Three fingers of each prosthetic hand need a soft, non-slip skin on their first segment, 600 a year in all. Along the finger from the knuckle axis, the segment's nylon core is a rounded square: 14.6 mm wide at 16 mm, tapering to 13.3 mm at 36 mm, where it ends, with 4.3 mm corners. At 16 mm it meets the 18 mm square root of the finger. The next segment turns about an axis 44 mm out and 2 mm towards the palm, and sweeps a radius of 9.75 mm. Neighbouring fingers stand 19 mm apart. The skin meets sweat, dirt and hard handles, and a clinic should be able to replace it without glue.

It has to grip, wear and come off again, so I make it a moulded silicone sleeve that holds by its own stretch. The bore is 0.2 mm a side smaller than the core, about 3 % of stretch.

The wall is 1.4 mm. Outside, the sleeve tapers from 17 mm at the root to 15.5 mm, with 5.5 mm corners. Stretched over the core, it grows to about 17.3 mm at the root. It then sits 0.3 mm below the root's faces, so its rear edge is sheltered when an object slides along the finger, and about 1.7 mm stay free to the next sleeve.

The front edge is cut by a cylinder of 10.1 mm radius about the joint. That keeps at least 0.35 mm to the moving segment at every angle, and the rubber covers as much of the finger as the joint allows.

CAD program (CadQuery, mm):

```python
"""Long grip cover."""

import cadquery as cq

BASE_LONG = 44
ROOT_L = 16
GRIP_W, JOINT_W, GRIP_EDGE, GRIP_WALL = 17, 15.5, 5.5, 1.2  # the grey cover is parted at the middle joint
GRIP_STRETCH = 0.2  # the sleeve's bore is this much a side under its core
JOINT_DROP, JOINT_GAP = 2, 0.35  # the next segment's axis lies this far towards the palm, and the cut clears its sweep by this much
HEEL_R = JOINT_W / 2 + JOINT_DROP


def cross_hole(d, x, z, reach=15):
    return cq.Workplane("XZ", origin=(x, 0, z)).circle(d / 2).extrude(reach, both=True)


def rounded_section(width, height, edge):
    return cq.Sketch().rect(width, height).vertices().fillet(edge)


def grip_body(length, inset):
    """The grey part of a base segment, this far under its skin."""
    root, joint = (
        rounded_section(w - 2 * inset, w - 2 * inset, GRIP_EDGE - inset) for w in (GRIP_W, JOINT_W)
    )
    return (
        cq.Workplane("YZ", origin=(ROOT_L, 0, 0))
        .placeSketch(root, joint.moved(cq.Location(cq.Vector(0, 0, length - 5 - ROOT_L))))
        .loft()
    )


def middle_joint_room(length):
    """What the finger end sweeps."""
    return cross_hole(2 * (HEEL_R + JOINT_GAP), length, -JOINT_DROP)


length = BASE_LONG

result = (
    grip_body(length, 0)
    .cut(grip_body(length, GRIP_WALL + GRIP_STRETCH))
    .cut(middle_joint_room(length))
)
```
